Ten places on a construction-kit excavator need two faces joined at a right angle: lever pivots, cable ends, the rear housing, the cab roof. One piece should serve them all, which makes 500,000 a year.

Measure from the outer corner where the two faces meet. Each face has one 3.97 mm bolt, 7.4 mm from that corner. On one of the faces the bolt must be able to shift 1.4 mm toward or away from the corner, to set heights. Nuts are 6.35 mm square. The neighbouring strips are 12.7 mm wide, and the piece must not stand out beyond them sideways.

The hardest duty is holding a cable's end: 40 N, square to the face, 7.4 mm from the corner. Children handle it, indoors.

A single right-angle bend with one bolt in each leg covers all ten uses, and half a million a year pays for a progressive die. The material is DC01 steel, tumbled and zinc plated.

The cable sets the thickness. From the middle of the other leg its lever is 6.9 mm, so 40 N gives 276 N mm at the bend. A section 12 mm wide and 1.0 mm thick has 2.0 mm³ and sees 138 MPa. Sheet of 0.8 mm would see 219 MPa, where soft DC01 may take a set.

One leg has a round 4.2 mm hole, which fixes its position. The other has a slot of the same width that gives 1.4 mm each way. Both legs are 13.4 mm long and end in full rounds, so no corner sticks out past a 12.7 mm strip.

The model, in build123d:

```python
"""Angle bracket."""

from build123d import *

P = 12.7  # hole pitch and width of a strip
T = 0.8  # sheet
THICK = 1.0  # the deck, the dish and the angle brackets, which take the cables' and the levers' pull
HOLE = 4.2
BEND_R = 0.6  # inside; in sheet over 1 mm, so many thicknesses
EDGE = 7.4  # from a hole to the outer face of the flange beside it
SLOT_PLAY = 1.4  # a bolt slides so far each way in a slot
LEG = 13.4  # height of a flange
BRACKET_W = 12.0
X = Vector(1, 0, 0)
Z = Vector(0, 0, 1)
ROUND_END = 0.01  # a full round end leaves so much straight


def inside_radius(t):
    return BEND_R * max(t, 1)


def leaf(width, length, corner, count, hole_at, slot=0.0):
    """The flat of a flange, from its bend at y = 0: round outer corners, and a row of holes or slots."""
    with BuildSketch() as sketch:
        Rectangle(width, length, align=(Align.CENTER, Align.MIN))
        fillet(sketch.vertices().group_by(Axis.Y)[-1], min(corner, width / 2 - ROUND_END))
        with Locations((0, hole_at)), GridLocations(P, P, count, 1):
            if slot:
                SlotCenterToCenter(2 * slot, HOLE, rotation=90, mode=Mode.SUBTRACT)
            else:
                Circle(HOLE / 2, mode=Mode.SUBTRACT)
    return sketch.sketch


def flange(flat, start, angle=90.0, t=T):
    """A bend that begins at y = start, and the flange beyond it."""
    hinge = Axis((0, start, inside_radius(t) + t), X)
    with BuildPart() as part:
        with BuildSketch(Plane.XZ.offset(-start)):
            for root in flat.edges().filter_by(Axis.X).group_by(Axis.Y)[0]:
                with Locations((root.center().X, t / 2)):
                    Rectangle(root.length, t)
        revolve(axis=hinge, revolution_arc=angle)
        extrude((Pos(0, start) * flat).rotate(hinge, angle), amount=t, dir=Z.rotate(Axis.X, angle))
    return part.part


count = 1
width = BRACKET_W
corner = BRACKET_W / 2
t = THICK

bend = BEND_R + t
with BuildPart() as part:
    extrude(Pos(0, bend) * leaf(width, LEG - bend, corner, count, EDGE - bend), amount=t, dir=Z)
    add(flange(leaf(width, LEG - bend, corner, count, EDGE - bend, SLOT_PLAY), -bend, t=t), rotation=(0, 0, 180))

result = part.part
```
